In an oven door hinge this part runs through a compression spring and pulls its far end towards the pivot as the door opens. Datum: axis of the sliding pin that draws it.

- Sliding pin: 6 mm. Collars leave 2.0 mm along the pin for the rod.
- Spring: 12.2 mm inside, 19 mm outside, in a channel 21 mm wide along the pin. Its far seat must be held at 106.5 mm, with up to 590 N. Seats, each with a slot of 10.8 × 2.4 mm, and spring are threaded on from the pin's end.
- Near seat: rubs on the rod's edge and presses it sideways with 195 N, 24.5 mm from the pin when open.
- Tail guide: a 5.5 mm cross rivet, between 111.8 and 129.5 mm.
- Room: 10 mm to either side of the axis, but 5.7 near the pin, under a screw's tip; another screw beyond 137 mm; a roller 5.8 mm behind the pin's axis.
- 300,000 a year, greased, 130 °C.

A flat strip set on edge suits the sideways push. At 10.6 × 1.8 mm it bends at 3,900 N mm / 33.7 mm³ = 115 MPa, and the 590 N pull adds 31. Across its width it also fills the spring's bore with about 0.7 mm to spare each side, so it keeps the coil from buckling that way. Along the pin the strip is thin and would let the coil shift 2.1 mm; there the channel's walls, 1.0 mm off the coil, hold it.

Everything is in one plane, so the rod is pierced and blanked in one piece, then tumbled. The far seat rests on a T head 17 mm wide, which gives two shoulders of 3.2 mm. A 0.5 mm fillet at their roots would be wider than the seat's 0.1 mm of play each side, and the seat would stop on it, 0.2 mm short of the shoulders. So each of these roots has a round relief instead, 0.9 mm deep into the head and 0.2 mm into the strip's edge. It is 1.8 mm wide, as the strip is thick, to spare the blanking tool. This leaves 1.1 mm of flat shoulder each side, which 590 N presses with 149 MPa, little at 42 HRC. The seats keep their plain slots and fit either way round. The other end stays as narrow as the strip, so the seats can be threaded on.

The tail has a slot 5.9 mm wide, with over 1 mm of spare travel at each end. Both ends are round: 5.3 mm behind the pin clears the roller, and the tail stops at 136.8 mm.

Wear decides the material: C45 at 42 HRC, blackened, because the near seat rubs on the edge at every opening.

The model, in CadQuery:

```python
"""Tie rod."""

import cadquery as cq

PLAY = 0.2  # of the pin in its hole, and to each side of the rivet in the slot
ROD_W, ROD_T, ROD_HEAD_X, ROD_HEAD_W, ROD_FILLET = 10.6, 1.8, (106.5, 111.5), 17, 0.5
ROD_SLOT_X = 110.5, 131.5
RELIEF_R, RELIEF_BITE = ROD_T / 2, 0.2  # at the roots where the far seat rests; the bite is into the strip's edge
CROSS_RIVET_SHANK = 5.5
SLIDING_PIN_D = 6

head = (
    cq.Workplane("XY")
    .center(sum(ROD_HEAD_X) / 2, 0)
    .rect(ROD_HEAD_X[1] - ROD_HEAD_X[0], ROD_HEAD_W)
    .extrude(ROD_T / 2, both=True)
)

slot_w = CROSS_RIVET_SHANK + 2 * PLAY
openings = (
    cq.Workplane("XY")
    .circle((SLIDING_PIN_D + PLAY) / 2)
    .moveTo(sum(ROD_SLOT_X) / 2, 0)
    .slot2D(ROD_SLOT_X[1] - ROD_SLOT_X[0] + slot_w, slot_w)
    .extrude(ROD_T / 2, both=True)
)

relief_y = ROD_W / 2 + RELIEF_R - RELIEF_BITE
reliefs = (
    cq.Workplane("XY")
    .pushPoints([(ROD_HEAD_X[0], -relief_y), (ROD_HEAD_X[0], relief_y)])
    .circle(RELIEF_R)
    .extrude(ROD_T / 2, both=True)
)

rod = (
    cq.Workplane("XY")
    .center(ROD_SLOT_X[1] / 2, 0)
    .slot2D(ROD_SLOT_X[1] + ROD_W, ROD_W)
    .extrude(ROD_T / 2, both=True)
    .union(head)
    .edges("|Z")
    .edges(
        cq.selectors.BoxSelector(
            (ROD_HEAD_X[0] - 1, -ROD_HEAD_W, -ROD_T),
            (ROD_HEAD_X[1] + 1, ROD_HEAD_W, ROD_T),
        )
    )
    .fillet(ROD_FILLET)
    .cut(openings)
    .cut(reliefs)  # takes away the fillets at these two roots
)

result = rod
```
